A motor controller board sits in a closed bay with no fan. Its base must hold the board and lead its heat into the vehicle's 2 mm steel floor.

Positions are from the base's centre, in mm:
- Board: 170 × 100 × 1.6, with 3.2 mm holes at (±80, ±44), (16, −44) and (−10, 44). M3 standoffs reach 6.4 mm below it.
- Solder tails stand 1.2 mm out underneath.
- Two power stages, centred at (±58, −8), each give off about 10 W (assumed). Each gets a thermal pad, 16 × 64 × 1 mm, 3 W/mK, to be squeezed by 0.2 mm.
- Floor: four 4.5 mm holes at (±58, −32) and (±58, 16), for M4 × 8 screws from below.
- Room: 200 × 115.
- One per vehicle, 100 a year.

Heat should go straight down, so two solid ledges, 18 × 66 mm, stand under the power stages. The board rests on six 8 mm bosses, 8 mm high, and the ledges stop at 7.2 mm. That leaves 0.8 mm for the 1 mm pads, whatever the screws' torque. Each pad then resists by 0.0008/(3 × 0.016 × 0.064) = 0.26 K/W, under 3 K at 10 W.

The floor screws enter the ledges themselves, which pulls the base against the steel just where the heat passes. They reach 6 mm in and end 1.2 mm short of the pads.

Elsewhere the plate is cleared to 4 mm, which leaves 4 mm under the board for the solder tails. The base measures 176 × 106 mm, 3 mm past the board all round.

It is milled from 6061 plate: ledges and bosses come out of one piece, with no joints to slow the heat, and 100 a year doesn't pay for a casting die.

The model, in build123d:

```python
"""Controller base. Leads the bridges' heat from its two ledges into the floor."""

from build123d import *

BOARD_HOLES = [(-80, -44), (80, -44), (-80, 44), (80, 44), (16, -44), (-10, 44)]
BRIDGE_X = 58
BRIDGE_Y = -8
BASE, BASE_FLOOR, BASE_BOSS_D = (176, 106, 8), 4, 8
LEDGE = (18, 66)
LEDGE_R = 4
HEAT_PAD_GAP = 0.8
BASE_SCREWS = [(sx * BRIDGE_X, BRIDGE_Y + sy * 24) for sx in (-1, 1) for sy in (-1, 1)]
UP = (Align.CENTER, Align.CENTER, Align.MIN)
SIDES = (-1, 1)
LEDGES = [(s * BRIDGE_X, BRIDGE_Y) for s in SIDES]

with BuildPart() as base:
    with BuildSketch():
        Rectangle(*BASE[:2])
    extrude(amount=BASE_FLOOR)
    with BuildSketch():
        with Locations(LEDGES):
            RectangleRounded(*LEDGE, LEDGE_R)
    extrude(amount=BASE[2] - HEAT_PAD_GAP)
    with Locations(BOARD_HOLES):
        Cylinder(BASE_BOSS_D / 2, BASE[2], align=UP)
        Hole(3 / 2)
    with Locations(BASE_SCREWS):
        Hole(4 / 2)

result = base.part
```
